- Passes the holding torque of a motor's brake, 1.7 N m at slip, from a friction disc to the shaft. The disc must slide on it by about 0.1 mm, with little lost motion.
- Datum: the front face of the brake's armature, forward positive.
- Shaft: seat 10.98 mm from 0 to 9.5, where a 12.2 mm shoulder stops this part; key 3 × 3 × 8, its middle at 5, its top 6.7 from the axis.
- Disc: lies from 0 to 3, with a collar on to 5.5. Its bore will be cut to suit this part; its rubbing rim starts at 29 mm diameter.
- The armature must not touch this part.
- The disc is slid on from the rear, unseen.
- About 110 °C; 12,000 a year.

A toothed outside and a keyed bore, the same all along the axis, suit pressed and sintered steel: the die forms teeth, lead-in and keyway, and only the bore is ground.

Twelve teeth, 21 mm at the root and 23.6 at the tip, stay well inside the disc's rim. At a mean radius of 11.15 mm, 1.7 N m is 152 N, or 13 N a tooth, so even a soft lining can bear on them.

The hub is 9 mm long, which covers the key and stops 0.5 short of the armature. The 11 mm bore has 0.02 of play for retaining compound, so no press fit strains the sintered wall. The keyway stays as pressed, 3.2 wide, and the compound fills its play as well. At least 3 mm of metal remains outside it. A 0.7 lead-in on the rear end finds the disc; it ends in a small flat, because a punch cannot have a knife edge.

CAD program (CadQuery, mm):

```python
"""Brake hub. z = 0 is its front end, 9.5 forward of the armature's front face; z runs rearward."""

import math
import cadquery as cq

KEY_W = 3
KEY_ROOM = 1.7
KEY_CORNER = 0.4
KEY_PLAY = 0.2  # in the width of the hub's keyway, which stays as sintered; the retaining compound fills it
PUNCH_LAND = 0.15  # a sintered chamfer ends in a flat
HUB_SEAT_D = 11
SPLINE_TEETH = 12
SPLINE_ROOT = 21
SPLINE_TIP = 23.6
SPLINE_W = 2.7
SPLINE_FLANK = 20
HUB_L = 9
SPLINE_LEAD_IN = 0.7


def polar(radius, angle):
    return radius * math.cos(math.radians(angle)), radius * math.sin(math.radians(angle))


def turn(x, y, angle):
    c, s = polar(1, angle)
    return x * c - y * s, x * s + y * c


def slope(angle):
    return math.tan(math.radians(angle))


def spline_corners():
    """Straight flanks."""
    pitch = (SPLINE_ROOT + SPLINE_TIP) / 4
    half = lambda x: SPLINE_W / 2 - (x - pitch) * slope(SPLINE_FLANK)
    root, tip = (math.sqrt((d / 2) ** 2 - half(d / 2) ** 2) for d in (SPLINE_ROOT, SPLINE_TIP))
    tooth = [(root, -half(root)), (tip, -half(tip)), (tip, half(tip)), (root, half(root))]
    return [turn(x, y, 360 / SPLINE_TEETH * k) for k in range(SPLINE_TEETH) for x, y in tooth]


def keyed_bore():
    key = (
        cq.Workplane("XY")
        .box(HUB_SEAT_D / 2 + KEY_ROOM, KEY_W + KEY_PLAY, HUB_L, centered=(False, True, False))
        .edges("|Z and >X")
        .fillet(KEY_CORNER)
    )
    return cq.Workplane("XY").circle(HUB_SEAT_D / 2).extrude(HUB_L).union(key)


land, step = SPLINE_TIP / 2 - PUNCH_LAND, HUB_L - SPLINE_LEAD_IN
lead_in = (
    cq.Workplane("XZ")
    .polyline([(SPLINE_ROOT / 2 + 0.1, HUB_L), (land, step), (land + 1, step), (land + 1, HUB_L)])
    .close()
    .revolve(360, (0, 0), (0, 1))
)
hub = (
    cq.Workplane("XY")
    .polyline(spline_corners())
    .close()
    .extrude(HUB_L)
    .cut(lead_in)
    .cut(keyed_bore())
)

result = hub
```
